- Holds a 0.19 kg laser scanner in a corner of a mobile robot's base, and backs the sheet covers round it.
- Datum: the scanner's axis at its underside; x and y run square to the two outer walls, z up.
- Scanner: 56 mm square, turned 45°, M3 threads at x ±22, cable from the middle of its underside.
- Chassis plate above: underside at z 30, cut away where x is over −49 and y under 49; M4 screws come down at (−66, −30) and (30, 66).
- Side cover: inner faces at y −51.5 and x 51.5, corner R48.5; screw holes at x −42 and y 42, each at z −3 and 33.
- Top cover: underside at z 42, screw holes at (−26, −46) and (46, 26).
- The covers come off for service.
- 100 a year, the same part in two opposite corners.

Four neighbours have to be met on different faces, under a load of only 0.19 kg. Powder-printed PA12 does that in one piece without a tool; bent sheet would need several brackets.

A 4 mm tray carries the scanner on two M3 holes, with a 20 mm hole for its cable. At each end of the tray an upright block, 11 mm thick, backs the side cover. Two lugs, 11 mm wide and 13 mm high, reach from these blocks under the chassis plate. They hold M4 threaded inserts, since those screws carry the whole mount.

The covers are held by tapping screws straight into the nylon: 2.3 mm pilot holes in the blocks, and in two 8 mm posts that rise from the tray to the top cover. The side cover lies against the mount on its two flat parts only. Between them the tray cuts straight across the corner, up to 15 mm behind the cover's curve.

CAD program (FreeCAD, mm):

```python
"""Lidar mount, drawn where it stands in the base: the scanner's axis is at x 247, y -282, and its underside at z 201."""

import FreeCAD as App
import Part
from FreeCAD import Vector

X, Y, Z = Vector(1, 0, 0), Vector(0, 1, 0), Vector(0, 0, 1)
BASE_W = 600
BASE_L = 670
CORNER_R = 50
SKIN = 1.5
CORNER = Vector(BASE_W / 2 - CORNER_R, CORNER_R - BASE_L / 2, 0)  # centre of the front corner that has the lidar
TOP_Z = 243
TOP_T = 12
LIDAR_AT = Vector(247, -282, 0)
LIDAR_Z = 201
LIDAR_COVER = (197, 189)
LIDAR_CAP_SCREW = (24, 7)


def rod(at, along, d, length):
    return Part.makeCylinder(d / 2, length, at, along)


def brick(x0, x1, y0, y1, z0, z1):
    return Part.makeBox(x1 - x0, y1 - y0, z1 - z0, Vector(x0, y0, z0))


def drill(at, along, d, depth):
    """A cutter that starts 0.6 outside the surface."""
    return rod(at - along * 0.6, along, d, depth + 0.6)


def belt(a, b, r):
    """A face round two equal circles."""
    ahead = (b - a).normalize() * r
    left = Z.cross(ahead)
    edges = [
        Part.Arc(b - left, b + ahead, b + left),
        Part.LineSegment(b + left, a + left),
        Part.Arc(a + left, a - ahead, a - left),
        Part.LineSegment(a - left, b - left),
    ]
    return Part.Face(Part.Wire([e.toShape() for e in edges]))


def mount_screws():
    return [Vector(181, -312, TOP_Z), Vector(277, -216, TOP_Z)]


def lidar_cap_holes():
    along, inset = LIDAR_CAP_SCREW
    x = LIDAR_COVER[0] + along
    y = CORNER.x + CORNER.y - x
    return [Vector(x, inset - BASE_L / 2, TOP_Z), Vector(BASE_W / 2 - inset, y, TOP_Z)]


def lidar_cover_holes():
    inset, heights = LIDAR_COVER[0] + 8, (LIDAR_COVER[1] + 9, TOP_Z - 9)
    return ([(Vector(inset, -BASE_L / 2, z), Y) for z in heights]
            + [(Vector(BASE_W / 2, CORNER.y + CORNER.x - inset, z), -X) for z in heights])


# Plate and its two upright ends, inside the skin of the base
x = LIDAR_COVER[0] + 2
y = CORNER.x + CORNER.y - x
front, side = SKIN - BASE_L / 2, BASE_W / 2 - SKIN
outline = [(x, front), (x + 48 + SKIN, front), (side, y - 48 - SKIN), (side, y), (x + 66, y), (x, y - 66)]
points = [Vector(px, py, LIDAR_Z - 4) for px, py in outline]
plate = Part.Face(Part.makePolygon(points + points[:1])).extrude(Z * 4)
pieces = [
    brick(x, x + 11, front, y - 72, LIDAR_Z - 7, TOP_Z - 4),
    brick(x + 72, side, y - 11, y, LIDAR_Z - 7, TOP_Z - 4),
]

# Lugs for the threaded inserts
inserts = [at - Z * TOP_T for at in mount_screws()]
for at, way in zip(inserts, (X, -Y)):
    low = at - Z * 13
    pieces.append(belt(low, low + way * 22, 5.5).extrude(Z * 13))

# Posts for the cap's screws
posts = lidar_cap_holes()
pieces += [rod(at, -Z, 8, TOP_Z - LIDAR_Z + 1) for at in posts]

mount = plate.multiFuse(pieces).removeSplitter()

# Holes
holes = [rod(LIDAR_AT + Vector(dx, 0, LIDAR_Z - 5), Z, 3.4, 6) for dx in (-22, 22)]
holes += [drill(at, -Z, 5, 10) for at in inserts]
holes += [drill(at, along, 2.3, 11) for at, along in lidar_cover_holes()]
holes += [drill(at, -Z, 2.3, 11 - SKIN) for at in posts]
holes.append(rod(LIDAR_AT + Z * (LIDAR_Z - 5), Z, 20, 6))

result = mount.cut(holes).removeSplitter()
Part.show(result)
```
